Four of these hold a plain, undrilled filter frame up against a fan housing. Fitters work them from above with a hand tool, and must slacken one and slide it out endways without removing its screw.

Datum: the screw's axis, and the underside of the housing's end flange; mm, outward towards the unit's end.
- One M4 screw comes down through an open slot, 4.5 wide.
- The frame's underside is 228.4 below the datum when its upper gasket has the right squeeze. Its end face is 6.5 outward.
- A lower gasket, 5 thick and squeezed to 3.3 on the ceiling ledge, covers the frame's underside up to 0.5 outward.
- Room: the housing's end wall is 14 inward, its lower flange reaches 5.5 outward, and the footprint ends 9.0 outward.

Each clamp pulls 86 N, from gasket force and filter weight. It is wiped with alcohol. Make 8,000 a year.

With no holes in the frame, the clamp has to reach under it. I fold a C-shaped strap from 1.21 mm 304, 36 mm wide and laser cut: a tab under the flange, a long leg and a hook.

- Tab to hook measures 228.4 mm between their upper faces. The fitter tightens until the tab seats, and that length sets the gasket's squeeze.
- The hook reaches 5 mm under the frame and stops 1 mm short of the lower gasket. Being 1.21 mm thick, it stays 2.1 mm above the ledge.
- With the clamp pushed in, the leg is just inside the footprint.
- A clinch nut in the tab saves a spanner below.

The frame bears at most 6.5 mm from the screw's line. The weakest section is across the 5.4 mm nut hole: (36 − 5.4) x 1.21² / 6 = 7.5 mm³. The stress is 86 x 6.5 / 7.5 = 75 MPa, well below the yield of 304.

The part in FreeCAD (millimetres):

```python
"""Filter clamp.

y runs outward from the unit's middle, z up from the housing's top.
The brief's datum, the screw's axis and the end flange's underside, is at y = 578.5, z = -1.82."""

import FreeCAD as App
import Part
from FreeCAD import Vector

SHEET = 0.91
HEAVY = 1.52
CLINCH_HOLE = {3: 4.2, 4: 5.4, 5: 6.4, 6: 8.7}
LENGTH = 1175
DEPTH = 157
END_RIVET_Y = LENGTH / 2 - 9
FILTER_L = 1170
FILTER_H = 69
GASKET_T = 5
SQUEEZE = 1.7  # how far the clamps squeeze the upper gasket
FILTER_TOP = -DEPTH - SHEET - GASKET_T + SQUEEZE
CLAMP_W = 36
CLAMP_T = 1.21
CLAMP_R = 1.25
CLAMP_HOOK = 5
CLAMP_TAB = 7


def round_bends(strip, y, radius):
    """Round the edges across the strip that lie at this y."""
    edges = [e for e in strip.Edges
             if abs(e.CenterOfMass.y - y) < 1e-4 and abs(e.BoundBox.XLength - CLAMP_W) < 1e-4]
    return strip.makeFillet(radius, edges)


# the middle of the sheet
y, tab, hook = FILTER_L / 2 + CLAMP_R + CLAMP_T / 2, -2 * SHEET - CLAMP_T / 2, FILTER_TOP - FILTER_H - CLAMP_T / 2
tab_end, hook_end = END_RIVET_Y - CLAMP_TAB, FILTER_L / 2 - CLAMP_HOOK
h = CLAMP_T / 2

section = [
    (hook_end, hook - h),
    (y + h, hook - h),
    (y + h, tab + h),
    (tab_end, tab + h),
    (tab_end, tab - h),
    (y - h, tab - h),
    (y - h, hook + h),
    (hook_end, hook + h),
]
points = [Vector(-CLAMP_W / 2, py, pz) for py, pz in section]
clamp = Part.Face(Part.makePolygon(points + points[:1])).extrude(Vector(CLAMP_W, 0, 0))
clamp = round_bends(clamp, y + h, CLAMP_R + CLAMP_T)
clamp = round_bends(clamp, y - h, CLAMP_R)

clamp = clamp.cut(Part.makeCylinder(CLINCH_HOLE[4] / 2, 4 * HEAVY, Vector(0, END_RIVET_Y, tab - 2 * HEAVY)))

result = clamp
Part.show(result)
```
